A rubber suction pad hangs from a metal adapter by a soft rib inside its neck. Please design the part that surrounds the neck and keeps that rib from spreading. Operators take it off and refit it by hand at every pad change.

Heights are from the neck's shoulder, which is 18 mm across. The rubber collar above it is 14.9 mm in diameter above a 0.5 mm fillet at the shoulder, 14.4 mm at 2.0 mm, 15.2 mm at a rounded barb at 2.8 mm, and 13.0 mm at its rounded top, 4 mm up. During a change the part is held round the adapter's hexagon, 12 mm across flats and 5 mm high, so it must pass over that.

At worst the rubber presses outwards on the bore with 3.5 MPa. Expect light oil and water. We build 100,000 pads a year, with one of these on each.

The bore does the work, so I turn it from brass tube in free-cutting C360, which needs no mould and cuts fast. Tumbling takes off burrs that would nick the rubber, and nickel plate keeps oil and water off the brass.

From the foot, the bore opens at 15.7 mm, over the 15.2 mm barb, and narrows at 15° to a land of 14.65 mm. The barb is squeezed by 0.5 mm on the diameter and then springs out above the land. There a 14.9 mm seat grips it lightly. The top rim is 14.0 mm, because the hexagon measures 13.86 mm over its corners.

Outside it is 18 mm, flush with the shoulder, and 4 mm high, level with the collar. The wall at the seat is 1.55 mm, so the hoop stress is 3.5 × 7.45 / 1.55 = 17 MPa, low for brass. The bore's edges are rounded by 0.2 to 0.25 mm to spare the rubber.

The model, in CadQuery:

```python
"""Lock ring."""

import math
import cadquery as cq

RING_D = 18
RING_BORE = 14  # the rim; it passes the adapter's 12 mm hexagon
RING_H = 4
RING_TOP_CHAMFER = 0.8
RING_FOOT_CHAMFER = 0.5
RING_LEAD_ANGLE = 15
RING_LAND_D = 14.6
RING_LAND_Z = 1.3
RING_SEAT_D = 14.9  # grips the barb by the rubber's tolerance
RING_SEAT_Z = 1.5
RING_BORE_R = 0.25
RING_RIM_H = 0.3  # above a 45 degree flank
RING_RIM_R = 0.2


def half_section(corners):
    """A closed outline in the XZ plane through corners (radius, height) or (radius, height, fillet)."""
    points = [corner[:2] for corner in corners]
    section = cq.Sketch().polygon(points + points[:1])
    for r, z, *rounding in corners:
        if rounding:
            nearest = cq.selectors.NearestToPointSelector((r, z, 0))
            section = section.reset().vertices(nearest).fillet(*rounding)
    return section.reset()


def ring_section():
    """The ring's chamfered outside, then its bore from the top down: rim, seat, land and lead-in."""
    lead_in = RING_LAND_Z * math.tan(math.radians(RING_LEAD_ANGLE))
    rim_z = RING_H - RING_RIM_H
    return half_section([
        (RING_D / 2 - RING_FOOT_CHAMFER, 0),
        (RING_D / 2, RING_FOOT_CHAMFER),
        (RING_D / 2, RING_H - RING_TOP_CHAMFER),
        (RING_D / 2 - RING_TOP_CHAMFER, RING_H),
        (RING_BORE / 2, RING_H, RING_RIM_R),
        (RING_BORE / 2, rim_z, RING_RIM_R),
        (RING_SEAT_D / 2, rim_z - (RING_SEAT_D - RING_BORE) / 2, RING_BORE_R),
        (RING_SEAT_D / 2, RING_SEAT_Z, RING_BORE_R),
        (RING_LAND_D / 2, RING_LAND_Z, RING_BORE_R),
        (RING_LAND_D / 2 + lead_in, 0, RING_BORE_R),
    ])


section = ring_section()
ring = cq.Workplane("XZ").placeSketch(section).revolve(360, (0, 0, 0), (0, 1, 0))

result = ring
```
